Design the sheet from which a small brushless motor's stator is stacked.

- The stack is 30.1 mm high and is bonded into a bore of 36 mm.
- Inside it turns an eight-pole magnet ring, 18.2 mm across, at up to 7,900 rpm.
- Six coils, one to a tooth, each of 31 turns of 0.65 mm wire over a 0.2 mm liner. They are wound in place through the slot openings.
- Flux in a tooth is about 4.3 mWb per metre of stack; keep the steel below 1.3 T.
- The end insulators have two pegs, 1.5 mm across, at 16 mm radius on opposite sides, each in line with a tooth.
- 129,000 sheets a year.

Eight poles at 7,900 rpm make the field alternate at 527 Hz, so eddy losses call for thin, low-loss sheet: M270-35A, 0.35 mm thick. At 129,000 a year a progressive die is the obvious tool. It punches holes, slots and bore, then blanks the outside.

The bore of 19 leaves an air gap of 0.4 mm. The outside of 35.9 leaves 0.05 a side for adhesive.

Teeth 4.4 wide carry 4.3 / 4.4 = 0.98 T, which is under the limit. The yoke carries most when two neighbouring teeth hold equal and opposite flux: 4.3 / √3 = 2.48 mWb per metre. At 1.85 thick it would reach 2.48 / 1.85 = 1.34 T, over the limit. So the slot floors are arcs of 16 mm radius about the axis; the yoke behind them is 1.95 thick and carries 2.48 / 1.95 = 1.27 T. The rest of the section is left to copper.

The slots open 2 mm into the bore, three times the wire's thickness. Their corners at the tooth tips are rounded by 0.4. Two 1.6 mm holes at 16 mm radius take the pegs and align the stack. They sit behind teeth, where the yoke is widest. Between each hole and the slots on either side lie two necks, which take the whole tooth's flux. If the corners where the slot floors meet the teeth were also rounded by 0.4, the necks would be 1.46 and carry 4.3 / 2.92 = 1.47 T, over the limit. The pegs are given, so the holes stay, and these corners are rounded by 1.1; the necks are 1.71 and carry 4.3 / 3.42 = 1.26 T. The liner and the end insulators follow the slot, so their designers are asked for the same floors and corners.

The part in CadQuery (millimetres):

```python
"""Lamination."""

import math
import cadquery as cq

STATOR_D = 36
STATOR_BORE = 19
SHEET_T = 0.35
SLOTS = 6
TOOTH_W, SHOE_V, SLOT_OPEN, YOKE_V, SLOT_APEX, SLOT_FLOOR_R, SLOT_R = 4.4, 10.5, 2, 15.94, 16.65, 16, 0.4  # these put the floor's arc about the axis
FLOOR_CORNER_R = 1.1  # keeps steel between the slots and the peg holes
STACK_GAP = 0.1
PIN_R = 16
PIN_HOLE = 1.6


def turned(u, v, angle):
    a = math.radians(angle)
    return u * math.cos(a) - v * math.sin(a), u * math.sin(a) + v * math.cos(a)


def rounded_outline(corners):
    """A face through corners (u, v, radius)."""
    outline = cq.Sketch().face(cq.Wire.makePolygon([cq.Vector(u, v, 0) for u, v, _ in corners], close=True))
    for u, v, radius in corners:
        if radius:
            outline = outline.vertices(cq.selectors.NearestToPointSelector((u, v, 0))).fillet(radius).reset()
    return outline


def mirrored(half):
    """The corners of a symmetric outline, anticlockwise, from those of its +u half."""
    return half + [(-u, v, r) for u, v, r in half[::-1] if u]


def slot_corners(mouth=STATOR_BORE / 2 - 1):
    """One slot, which lies along +v; it opens into the bore and ends at v = mouth."""
    pitch = math.radians(180 / SLOTS)
    beside = lambda across, out: turned(-across, out, -180 / SLOTS)
    tip = (SHOE_V * math.sin(pitch) - SLOT_OPEN / 2) / math.cos(pitch)
    return mirrored([(SLOT_OPEN / 2, mouth, 0), (*beside(tip, SHOE_V), SLOT_R), (*beside(TOOTH_W / 2, SHOE_V), SLOT_R),
                     (*beside(TOOTH_W / 2, YOKE_V), FLOOR_CORNER_R), (0, SLOT_APEX, SLOT_FLOOR_R)])


def core(outside, bore, thickness):
    """Yoke and teeth; tooth 0 points along +u."""
    body = cq.Workplane("XY").circle(outside / 2).circle(bore / 2).extrude(thickness)
    slot = cq.Workplane("XY").placeSketch(rounded_outline(slot_corners())).extrude(thickness)
    for i in range(SLOTS):
        body = body.cut(slot.rotate((0, 0, 0), (0, 0, 1), i * 360 / SLOTS))
    return body


result = (
    core(STATOR_D - STACK_GAP, STATOR_BORE, SHEET_T)
    .faces(">Z")
    .workplane(origin=(0, 0, 0))
    .polarArray(PIN_R, 0, 360, 2)
    .hole(PIN_HOLE)
)
```
